We need the piston rod for a hydraulic cylinder, 200 a year. The datum is the front shoulder, where a clevis seats. The clevis is tapped 3/4-16, 33.4 mm deep.

The piston's front face bears on a second shoulder, 231.8 mm behind the datum. The piston is 34.9 mm long: first a 19.3 mm bore 8 mm deep, with a 1 mm chamfer at its mouth, then a 3/4-16 thread to its rear face, which the rod must not pass.

Between them the rod slides in a 25.46 mm bronze bore and through rubber lip seals for a 25.4 mm rod. The seals are fitted over the front end. In use they never come closer than 25 mm to the datum. The rod must be held against turning while both threads are tightened.

It pushes 23.6 kN and pulls 13.1 kN, with the load's pins up to 530 mm apart.

Seal lips need a hard, smooth surface, so I start from cylinder bar that is sold hardened, ground and chromed at 25.4 mm. Only the ends are turned. As a 530 mm column it buckles at π²EI/L² = 151 kN, 6.4 times the push.

Both ends carry a 3/4-16 thread behind a 16.8 mm relief with 1 mm radii. The pull gives 59 MPa there (13.1 kN/222 mm²). At the rear, a 19.27 mm pilot centres the piston, and a 0.8 mm radius under the shoulder fits inside the piston's chamfer. The tail ends 1.5 mm short of the piston's rear face.

Two flats, 22.2 mm across, take a wrench. With their ramps they end 12.3 mm from the front shoulder, so they never reach the seals in use. The 30° ramps and a tapered front edge lift the lips as the seals are pushed on.

The model, in FreeCAD:

```python
"""Rod. Z = 0 is the shoulder under the piston; the datum, the front shoulder, lies at Z = 231.8, and +Z points to the clevis."""

import FreeCAD as App
import Part
from FreeCAD import Vector
from math import radians, tan

INCH = 25.4
EDGE = 0.4  # broken edges
LEAD = 0.5  # lead-in at bores, holes and spigots
ROD_D = 1 * INCH  # chromed cylinder bar as sold, 0.013 to 0.025 under this size
STROKE = 5.5 * INCH
ROD_OUT = 92
STUD_D = 3 / 4 * INCH
CAP_L = 1.5 * INCH
HEAD_L = 1.75 * INCH
RETAINER_T = 3 / 8 * INCH
PISTON_L = 11 / 8 * INCH
PISTON_SEAT_D = 19.3
ROD_EXTENSION = 1.5 * INCH  # from the retainer, the plate at the cylinder's front, to the front shoulder when the rod is retracted
ROD_LEAD = (0.6, 1.6)  # radial, axial: eases the seals on
FLATS_AF, FLATS_L = 7 / 8 * INCH, 3 / 8 * INCH
FLATS_RUN_OUT = 30  # the flats end in ramps, which lift the lips of rod seal and wiper
STUD_L = 9 / 8 * INCH
STUD_RELIEF_D, STUD_RELIEF_L, STUD_RELIEF_R = 16.8, 4, 1
SHOULDER_R = 0.8  # under the piston
STUD_CHAMFER = 1.2
ROD_PILOT_D, ROD_PILOT_L = PISTON_SEAT_D - 0.03, 6.5
ROD_TAIL_L = PISTON_L - 1.5
HEAD_X = CAP_L + PISTON_L + STROKE
RETAINER_X = HEAD_X + HEAD_L
NUT_X = RETAINER_X + RETAINER_T
PISTON_X = CAP_L + ROD_OUT
CLEVIS_X = NUT_X + ROD_EXTENSION + ROD_OUT
ROD_L = CLEVIS_X - PISTON_X - PISTON_L


def outline(points):
    """A closed face through the points."""
    return Part.Face(Part.makePolygon(points + points[:1]))


def stud(root, tip):
    """Outline of a 3/4-16 rod end, from its shoulder through the relief to its tip."""
    way, r, relief = (1 if tip > root else -1), STUD_D / 2, STUD_RELIEF_D / 2
    return [(relief, root), (relief, root + way * STUD_RELIEF_L), (r, root + way * STUD_RELIEF_L), (r, tip - way * STUD_CHAMFER), (r - STUD_CHAMFER, tip), (0, tip)]


def circles(shape, radius):
    """The shape's circular edges of that radius."""
    return [e for e in shape.Edges if isinstance(e.Curve, Part.Circle) and abs(e.Curve.Radius - radius) < 0.01]


r, pilot = ROD_D / 2, ROD_PILOT_D / 2
tail = [(r - EDGE, 0), (pilot, 0), (pilot, LEAD - ROD_PILOT_L), (STUD_D / 2, -ROD_PILOT_L), *stud(-ROD_PILOT_L, -ROD_TAIL_L)]
front = [(r, EDGE), (r, ROD_L - ROD_LEAD[1]), (r - ROD_LEAD[0], ROD_L), *stud(ROD_L, ROD_L + STUD_L)]
profile = outline([Vector(x, 0, z) for x, z in tail[::-1] + front])
rod = profile.revolve(Vector(0, 0, 0), Vector(0, 0, 1), 360)
rod = rod.makeFillet(STUD_RELIEF_R, circles(rod, STUD_RELIEF_D / 2))
shoulder = max(circles(rod, pilot), key=lambda e: e.CenterOfMass.z)
rod = rod.makeFillet(SHOULDER_R, [shoulder])

# two wrench flats, each with its ramp
flat, foot, rise = FLATS_AF / 2, ROD_L - FLATS_L, ROD_D - FLATS_AF
cut = [(flat, ROD_L), (flat, foot), (flat + rise, foot - rise / tan(radians(FLATS_RUN_OUT))), (flat + rise, ROD_L)]
for side in (1, -1):
    rod = rod.cut(outline([Vector(-r, side * y, z) for y, z in cut]).extrude(Vector(2 * r, 0, 0)))

result = rod
Part.show(result)
```
